One person lifts a pipe crawler by this part, which must then fold flat. It pivots in two eyes on the deck, each from 23 to 32 mm either side of the crawler's middle plane, with friction bushes for a 5 mm rod. Inboard of the eyes the space is free down to 14 from the middle plane. A folding camera arm lies between the eyes' planes and the hand; its pivot screws stand out to 42.7 on both sides, and the handle must swing past them. The pull is 200 N at the middle of the grip, away from the pivots. Water and grit are normal. Make 300 a year.

The bushes fix a 5 mm rod, so strength has to come from the material: 301 spring wire, bent in one plane with 10 mm radii.

The legs run 46 from the middle plane. Their inner sides are then at 43.5, 0.8 clear of the pivot screws, and the handle can lie flat beside the arm. The grip closes in a shallow V whose point is set out 310 from the pivots, which centres the pull.

Each eye takes 100 N at 27.5 from the middle. That alone bends the grip's middle with 100 × 27.5 = 2,750 N mm. The pull would also spread the legs' ends by about 12 mm each; the lock nuts hold them in with about 5.5 N, which adds 5.5 × 310 = 1,705 N mm. The bending moment at the grip's middle is then 4,455 N mm, and a 5 mm rod has a section modulus of 12.3 mm³: 362 MPa, far below what spring wire yields at.

The ends turn inwards through the eyes and stop 14.5 from the middle plane, long enough for an M5 thread, washer and lock nut. These only keep the ends from pulling out.

CAD program (CadQuery, mm):

```python
"""Handle."""

import cadquery as cq

HANDLE_D = 5
HANDLE_END_Y = 14.5
HANDLE_Y = 46  # its legs pass outside the pivot screws' heads, so that it folds flat beside the arm
HANDLE_SIDE, HANDLE_TIP, HANDLE_BEND = 286, 310, 10
HANDLE_PATH = [(0, -HANDLE_END_Y), (0, -HANDLE_Y), (HANDLE_SIDE, -HANDLE_Y), (HANDLE_TIP, 0), (HANDLE_SIDE, HANDLE_Y), (0, HANDLE_Y), (0, HANDLE_END_Y)]

path = cq.Wire.makePolygon([cq.Vector(x, y, 0) for x, y in HANDLE_PATH]).fillet(HANDLE_BEND)
handle = (
    cq.Workplane("XZ", origin=(0, -HANDLE_END_Y, 0))
    .circle(HANDLE_D / 2)
    .sweep(path)
)

result = handle
```
